In a robot's forearm gearbox, this shaft takes torque from a spur wheel and drives a large face gear. Distances are in mm along the shaft from the face gear's axis.
- Face gear: 76 teeth, module 1.5, 20°, teeth between radii 59.5 and 70. The shaft's line passes 22 to one side of its axis. The ratio is 76 to 13, and the gear's flanks will be cut to suit the pinion.
- Two taper roller bearings, 20 bore: inner rings from 88 to 103 and from 123 to 138, set back to back with adjustable preload. A spacer tube on the shaft fills the 20 between these rings: its length is matched to set the preload, and it carries the force that clamps the wheel.
- Spur wheel: 17 bore, 5 mm keyway, 14 long, from 138 outwards. It must come off for service.
- Peak torque 24 N m, tooth force 2.6 kN, 350 rpm, in oil.
- 1,500 a year.

The teeth overhang the first bearing, so I cut them on the shaft itself, from 53 to 68 mm. It is turned from 16MnCr5 and hobbed, and the teeth are hardened and lapped with their gear. Thirteen teeth would be undercut; a profile shift of 0.3 clears that, since 0.24 is enough.

The hob needs room to run out, so a 16.4 mm neck, just under the root, follows the teeth for 10 mm before it flares into a 25 mm collar. At the neck's far end 2.6 kN × 17.5 mm gives about 105 MPa, which is modest for this steel.

The first inner ring is pressed on a 20.01 mm seat against the collar. The second slides on 19.99, so that preload can be set. The wheel is warmed and drawn onto a 17.02 mm stub with a key. The stub ends 0.5 mm inside the wheel's face, so a washer under an M8 end screw clamps the wheel and not the shaft.

The part in CadQuery (millimetres):

```python
"""J4 pinion shaft."""

import math
import cadquery as cq


def polar(d, angle, at=(0, 0)):
    return at[0] + d / 2 * math.cos(math.radians(angle)), at[1] + d / 2 * math.sin(math.radians(angle))


ELBOW_OFFSET = 250
LEAD = 0.3
BACKLASH = 0.05
PUSH = 0.01
K5 = 0.01
PRESS = 0.02
PITCH = {8: 1.25}
DRILL_POINT, PRESSURE_ANGLE = 140, math.radians(20)
KEY = {17: (5, 2)}  # DIN 6885 key on a shaft: width, height above the shaft
BEARING_BORE, BEARING_CONE = 20, 15  # 32004
MODULE, COUNT, SHIFT = 1.5, 13, 0.3
TEETH_START, TEETH_END = 53, 68
J4_WHEEL_END = 14
CASE_ROOF = 112
J4_STACK_TOP = 162
J4_STACK = ELBOW_OFFSET - J4_STACK_TOP, ELBOW_OFFSET - CASE_ROOF
STUB_D, STUB_KEY = 17, 12
STUB_START, STUB_END = J4_STACK[1] - 0.5, J4_STACK[1] + J4_WHEEL_END - 0.5
RUN_OUT, COLLAR, SCREW = 10, 25, 8

pitch_radius = MODULE * COUNT / 2
tip_radius = MODULE * (COUNT / 2 + 1 + SHIFT)
root_radius = tip_radius - 2.25 * MODULE


def thinned():
    """This gear's half of its pair's backlash, on the pitch circle."""
    return MODULE * BACKLASH / 2


def half_tooth(r):
    """Half the angle that an involute tooth spans at radius r."""
    slope = math.acos(min(pitch_radius * math.cos(PRESSURE_ANGLE) / r, 1))
    thickness = MODULE * (math.pi / 2 + 2 * SHIFT * math.tan(PRESSURE_ANGLE)) - thinned()
    return thickness / 2 / pitch_radius + math.tan(PRESSURE_ANGLE) - PRESSURE_ANGLE - math.tan(slope) + slope


# Teeth, a neck for the hob that flares into the collar, the seat of the pressed cone, a journal on which the other slides, and the wheel's stub.
neck = math.floor(10 * root_radius - 1) / 10
cone_seat = (BEARING_BORE + K5) / 2
journal = (BEARING_BORE - PUSH) / 2
stub_radius = (STUB_D + PRESS) / 2
shaft = (
    cq.Workplane("XZ")
    .polyline([
        (0, TEETH_START),
        (tip_radius - LEAD, TEETH_START),
        (tip_radius, TEETH_START + LEAD),
        (tip_radius, TEETH_END - LEAD),
        (tip_radius - LEAD, TEETH_END),
        (neck, TEETH_END),
        (neck, TEETH_END + RUN_OUT),
        (COLLAR / 2, TEETH_END + RUN_OUT + 7),
        (COLLAR / 2, J4_STACK[0] - LEAD),
        (COLLAR / 2 - LEAD, J4_STACK[0]),
        (cone_seat, J4_STACK[0]),
        (cone_seat, J4_STACK[0] + BEARING_CONE),
        (journal, J4_STACK[0] + BEARING_CONE),
        (journal, STUB_START - LEAD),
        (journal - LEAD, STUB_START),
        (stub_radius, STUB_START),
        (stub_radius, STUB_END - LEAD),
        (stub_radius - LEAD, STUB_END),
        (0, STUB_END),
    ])
    .close()
    .revolve(360, (0, 0, 0), (0, 1, 0))
)

# End screw
depth = 3 * SCREW
drill, drill_depth = (SCREW - PITCH[SCREW]) / 2, depth + 2 * PITCH[SCREW]
point = drill / math.tan(math.radians(DRILL_POINT / 2))
end_screw = (
    cq.Workplane("XZ", origin=(0, 0, STUB_END))
    .polyline([
        (0, 1),
        (SCREW / 2, 1),
        (SCREW / 2, -depth),
        (drill, -depth),
        (drill, -drill_depth),
        (0, -drill_depth - point),
    ])
    .close()
    .revolve(360, (0, 0, 0), (0, 1, 0))
)
shaft = shaft.cut(end_screw)

# The slot for a stub's key. It runs out at the end, where the washer closes it.
width, height = KEY[STUB_D]
key_seat = (
    cq.Workplane("YZ", origin=(STUB_D / 2 + height - width, 0, STUB_END + (width - STUB_KEY) / 2))
    .rect(width, STUB_KEY + width)
    .extrude(width)
    .edges("|X")
    .fillet(width / 2 - 0.01)
)
shaft = shaft.cut(key_seat)

# Cuts the gaps of a spur gear; a tooth stands on +X.
tip = tip_radius + 0.02
foot = pitch_radius * math.cos(PRESSURE_ANGLE)
middle = math.pi / COUNT
radii = [root_radius, *(foot + (tip - foot) * (k / 4) ** 1.5 for k in range(5)), tip + 1]
left, right = [
    [polar(2 * r, math.degrees(middle + way * (middle - half_tooth(min(r, tip))))) for r in radii]
    for way in (1, -1)
]
gap = (
    cq.Workplane("XY", origin=(0, 0, TEETH_START))
    .moveTo(*right[0])
    .lineTo(*right[1])
    .spline(right[2:-1], includeCurrent=True)
    .lineTo(*right[-1])
    .lineTo(*left[-1])
    .lineTo(*left[-2])
    .spline(left[-3:0:-1], includeCurrent=True)
    .lineTo(*left[0])
    .close()
    .extrude(TEETH_END - TEETH_START)
)
for k in range(COUNT):
    shaft = shaft.cut(gap.rotate((0, 0, 0), (0, 0, 1), 360 * k / COUNT))

result = shaft
```
